- Left side member of a floor-cleaning robot's chassis. It holds the tank tray above the base plate and carries electrical units on its inner side.
- Datum: x from the machine's middle, y rearward from the nose, z from the floor, in mm.
- Base plate: top at z 238, edge at x 205, ends at y 490.
- Tank tray: underside at z 464, M6 screws at x 184, y 110 and 612.
- Rear door and panel: inner face at y 676, M4 screws at x 184, z 317, 410 and 440.
- Two motor drivers, 150 x 96, centred at y 290, z 298 and 404. Four smaller units lie between y 412 and 652. All seat at x 199 with M4 screws.
- Body shell: M4 spacer on the outer side at y 610, z 422.
- Tyre: 250 across, centred at y 600, z 125, x 153 to 203.
- A hexagon key must reach a base-plate screw at x 186, y 400 from above.
- Load: about 410 N from the tray. Damp air. 2,000 a year.

The member has to reach three planes: base plate, tray and rear door. One bent sheet does that, so it is 4 mm S235, laser cut, folded, and powder coated after welding to the base.

The upright web stands on the base plate from y 54 to 486. Behind that its lower edge rises to z 276, which leaves 26 mm over the tyre.

The top folds inward into a 35 mm flange for the tray. Each tray screw brings 205 N, 17 mm from the web's middle. Over a 50 mm width of flange that is 26 MPa. The flange takes M6 clinch nuts, since 4 mm holds few M6 threads, and a 12 mm hole passes the hexagon key.

Two tabs fold in at the rear with tapped M4 holes for door and panel. The units' screws pass through plain holes from outside. A 110 x 150 mm window takes out 0.5 kg.

The part in build123d (millimetres):

```python
"""Left frame."""

import math
from build123d import *

SIDES = (-1, 1)
HIGH = (Align.CENTER, Align.CENTER, Align.MAX)
CUT = Mode.SUBTRACT
CLEAR = {3: 3.4, 4: 4.5, 5: 5.5, 6: 6.6, 8: 9, 10: 11}  # clearance holes
BEND = 1.25  # inside bend radius, in sheet thicknesses
CLINCH = {4: (5.4, 7.9, 2), 6: (8.7, 11, 4)}  # self-clinching nuts: hole, body, height


def both(*points):
    """Each point and its mirror image across x."""
    return [(s * p[0], *p[1:]) for p in points for s in SIDES]


def grid(xs, ys):
    return [(x, y) for x in xs for y in ys]


def facing(origin, turn=0, lean=0):
    """An upright plane that looks forward, then is turned toward +x and leans back; its y points up."""
    t, l = math.radians(turn), math.radians(lean)
    return Plane(origin, x_dir=(math.cos(t), math.sin(t), 0), z_dir=(math.sin(t) * math.cos(l), -math.cos(t) * math.cos(l), math.sin(l)))


def top(z):
    return Plane.XY.offset(z)


SHELL_SCREWS = [(610, 422)]
BASE_TOP = 238
FRAME_X = 203
FRAME_REAR = 676
FRAME_T = 4
TRAY_Z, TRAY_T = 470, 6
TRAY_SCREWS, DOOR_SCREWS, PANEL_SCREWS = both((184, 110), (184, 612)), both((184, 317), (184, 410)), both((184, 440))
DOOR_TABS = ((306, 328), (372, 452))
DOOR_HOSE = (-174, 350)
DRAIN_CLIP = Plane((FRAME_T - FRAME_X, 650, DOOR_HOSE[1]), x_dir=(0, 0, -1), z_dir=(1, 0, 0))
UNITS = {"traction driver": (1, 290, 298, 150, 96, 38), "brush driver": (1, 290, 404, 150, 96, 38), "contactor": (1, 545, 405, 60, 56, 44),
         "charge relay": (1, 622, 330, 60, 56, 44), "return bar": (1, 450, 385, 76, 30, 28), "converter": (1, 535, 325, 76, 60, 30),
         "dosing pump": (-1, 290, 300, 130, 66, 60), "recycling pump": (-1, 425, 330, 130, 66, 60), "valve": (-1, 255, 400, 46, 60, 40)}
STUDS = both((186, 36), (186, 400))
DRAIN_AT = (-162, 540)


def oblong(width, height, r=0, at=(0, 0)):
    return [(at[0] + i * width / 2, at[1] + j * height / 2, r) for i, j in ((1, -1), (1, 1), (-1, 1), (-1, -1))]


def ring(points, place):
    """A closed wire with round corners; place(u, v) says where a point of the outline lies."""
    corners, turns, edges = [Vector(u, v) for u, v, _ in points], [], []
    for k, (here, (_, _, r)) in enumerate(zip(corners, points)):
        a, b = (corners[k - 1] - here).normalized(), (corners[(k + 1) % len(corners)] - here).normalized()
        half = math.radians(a.get_angle(b)) / 2
        turns.append([here + a * (r / math.tan(half)), here + (a + b).normalized() * (r / math.sin(half) - r), here + b * (r / math.tan(half))] if r else [here])
    for turn, following in zip(turns, turns[1:] + turns[:1]):
        if len(turn) > 1:
            edges.append(Edge.make_three_point_arc(*(place(p.X, p.Y) for p in turn)))
        run = [Vector(place(p.X, p.Y)) for p in (turn[-1] + (following[0] - turn[-1]) * (k / 8) for k in range(9))]
        if (run[8] - run[0]).length > 1e-4:
            straight = (run[4] - (run[0] + run[8]) / 2).length < 0.01
            edges.append(Edge.make_line(run[0], run[8]) if straight else Edge.make_spline(run, parameters=list(range(9))))
    return Wire(edges)


def on(plane, height=0):
    return lambda u, v: plane.from_local_coords((u, v, height))


def sketch(points, plane=Plane.XY, height=0):
    """An outline as a face that looks along the plane's normal."""
    face = Face(ring(points, on(plane, height)))
    return face if face.normal_at().dot(plane.z_dir) > 0 else -face


def folded(path, t, plane, height=0):
    """The section of a bent sheet: path is one face of it, and the metal lies to the path's left."""
    spots = [Vector(p) for p in path]
    ways = [(b - a).normalized() for a, b in zip(spots, spots[1:])]
    near, far = [], []
    for spot, a, b in zip(spots, ways[:1] + ways, ways + ways[-1:]):
        turn, other = a.cross(b).Z, spot + Vector(-(a + b).Y, (a + b).X) * (t / (1 + a.dot(b)))
        bent = abs(turn) > 1e-6
        near.append((spot.X, spot.Y, bent * t * (BEND + (turn > 0))))
        far.append((other.X, other.Y, bent * t * (BEND + (turn < 0))))
    return sketch(near + far[::-1], plane, height)


def bore(planes, points, d, depth=None, above=0):
    """Holes into one plane or several: to a depth, or through a wall that lies there."""
    depth, above = (depth, above) if depth else (11, 7)
    with Locations([plane.location * Pos(u, v, above) for plane in (planes if isinstance(planes, list) else [planes]) for u, v in points]):
        Cylinder(d / 2, depth + above, align=HIGH, mode=CUT)


def block(width, depth, start, end, r=0, at=(0, 0), plane=Plane.XY, mode=Mode.ADD):
    extrude(sketch(oblong(width, depth, r, at), plane, min(start, end)), abs(end - start), mode=mode)


def unit_screws(name):
    """Where a unit's screws lie on its own back."""
    length, height = UNITS[name][3:5]
    return grid((12 - length / 2, length / 2 - 12), (12 - height / 2, height / 2 - 12) if height > 80 else (0,))


def unit_plane(name):
    """The inner face of the side frame behind a unit, looking inward."""
    s, y, z = UNITS[name][:3]
    return facing((s * (FRAME_X - FRAME_T), y, z), -s * 90)


s = 1

crown, t = TRAY_Z - TRAY_T, FRAME_T
high, back = crown - (BEND + 2) * t, FRAME_REAR - (BEND + 2) * t
web = [(54, BASE_TOP, 0), (486, BASE_TOP, 0), (516, 276, 20), (640, 276, 20), (back, 305, 0), (back, high, 0), (54, high, 0)]
with BuildPart() as frame:
    extrude(sketch(web, Plane.YZ, FRAME_X - t), t)
    extrude(folded([(FRAME_X, high - 5), (FRAME_X, crown), (168, crown)], t, Plane.XZ, -632), 632 - 70)  # carries the tray
    for low, end in DOOR_TABS:
        extrude(folded([(FRAME_X, back - 5), (FRAME_X, FRAME_REAR), (170, FRAME_REAR)], t, Plane.XY, low), min(end, high) - low)
    block(110, 150, FRAME_X - t, FRAME_X, 16, (140, 350), Plane.YZ, CUT)
    bore(top(crown), TRAY_SCREWS[1::2], CLINCH[6][0])
    bore(top(crown), STUDS[3:], 12)  # for the driver
    bore(facing((0, FRAME_REAR, 0)), DOOR_SCREWS + PANEL_SCREWS, 4)
    bore(Plane.YZ.offset(FRAME_X), SHELL_SCREWS, 4)
    if s < 0:
        mirror(about=Plane.YZ, mode=Mode.REPLACE)
        bore(top(crown), [DRAIN_AT], 42)
        bore(DRAIN_CLIP, [(0, 0)], CLEAR[5])
    for name in (n for n in UNITS if UNITS[n][0] == s):
        bore(unit_plane(name), unit_screws(name), CLEAR[4])

result = frame.part
```
